- Holds one gearmotor upright between the two plates of a robot car's chassis.
- Plates: 1.5 mm thick, inner faces 24 mm apart, kept there by spacers. Each has two slots of 1.65 × 5.35, centres 9.8 apart along the car, in line above each other.
- Gearbox: flat side face, 22.5 high, with two M3 clearance holes 17.5 apart, one above the other. They lie midway between the slots and are centred between the plates.
- Wheel: 28.9 mm outboard of the slots' middle and 20.5 ahead of the holes.
- Worst load: 40 N upward at the wheel, when someone presses on the car. The motor stalls at 0.067 N m.
- The gearbox must not rattle.
- Yearly need: 4,000.

Everything to be joined lies in one upright plane, so a flat piece does the job and no bend has to be held to an angle. It is laser cut from 1.5 mm 6061-T6, tumbled and anodised.

Two tabs at each end, 5.2 wide, enter the slots with 0.15 of play. They are 1.45 long, so they stay just below the plates' outer faces. Their corners are chamfered 0.5 to find the slots. The shoulder between each pair bears on the plate. The shoulders are 24.1 apart against a 24 gap, so the plates nip the bracket. By itself, that does not rule out a rattle: laser cutting can stray by 0.1 and use up the nip, and the tabs keep their 0.15 of play across the slots. The car's own weight, about 1.5 N on the wheel, presses them against the slots' walls with 1.5 × 28.9/25.5 = 1.7 N at each plate. To twist, the bracket must tip about its edge, 7.5 from its middle, so 2 × 1.7 × 7.5 = 26 N mm holds it. That is enough for the rated push, but in a hard start the tyre can grip with about 1.2 N, and 1.2 × 28.9 = 35 N mm. So each slot gets a drop of MS polymer adhesive just before its tab goes in, and the car stands overnight before it is driven. Silicone would hold too, but its vapour can foul the commutator of the motor close by and wear its brushes. The adhesive fills the play, and can hold a hard start even without the car's weight: 35/(2 × 9.8) = 1.8 N pulls on a tab's face of 5.2 × 1.45, which is 0.24 MPa, and such adhesive holds 1 MPa or more. The plates can still be prised off for a repair, and the slots then get fresh adhesive.

The wheel load makes 40 × 28.9 = 1,160 N mm. The plates, 25.5 apart at mid-thickness, answer with about 45 N each. That acts 4 mm beyond the nearer screw hole, where 11.8 mm of width is left: 45 × 4/(11.8 × 1.5²/6) = 41 MPa, far below yield.

The part in CadQuery (millimetres):

```python
"""Motor bracket. Its tabs enter the plates' slots, and the plates nip the shoulders between the tabs.

It is drawn lying flat: x runs along the car, y is up, and the origin is midway between the screw holes.
The car's own weight, about 1.5 N on the wheel, keeps the tabs flat on the slots' walls with 26 N mm,
against 19 N mm from the rated push of 0.65 N at the wheel. A hard start twists the bracket with 35 N mm,
so each slot gets a drop of MS polymer adhesive (no silicone, for the motor's brushes) just before its tab goes in, which fills the play."""

import cadquery as cq

M3_CLEAR = 3.2
MOUNT_PITCH = 17.5
PLATE_T = 1.5
PLATE_GAP = 24
BRACKET_W = 15
BRACKET_TAB = 5.2
BRACKET_NIP, TAB_LEAD = 0.1, 0.5  # the shoulders are this much further apart than the spacers are long, so the plates bear on them

height, shoulders = PLATE_GAP + 2 * PLATE_T, PLATE_GAP + BRACKET_NIP
bracket = (
    cq.Workplane("XY")
    .rect(BRACKET_W, height)
    .extrude(PLATE_T)
    .faces(">Z")
    .workplane()
    .rarray(1, shoulders + PLATE_T, 1, 2)
    .rect(BRACKET_W - 2 * BRACKET_TAB, PLATE_T)
    .cutThruAll()
    .edges("|Z and (<Y or >Y)")
    .chamfer(TAB_LEAD)
    .faces(">Z")
    .workplane()
    .rarray(1, MOUNT_PITCH, 1, 2)
    .hole(M3_CLEAR)
)

result = bracket
```
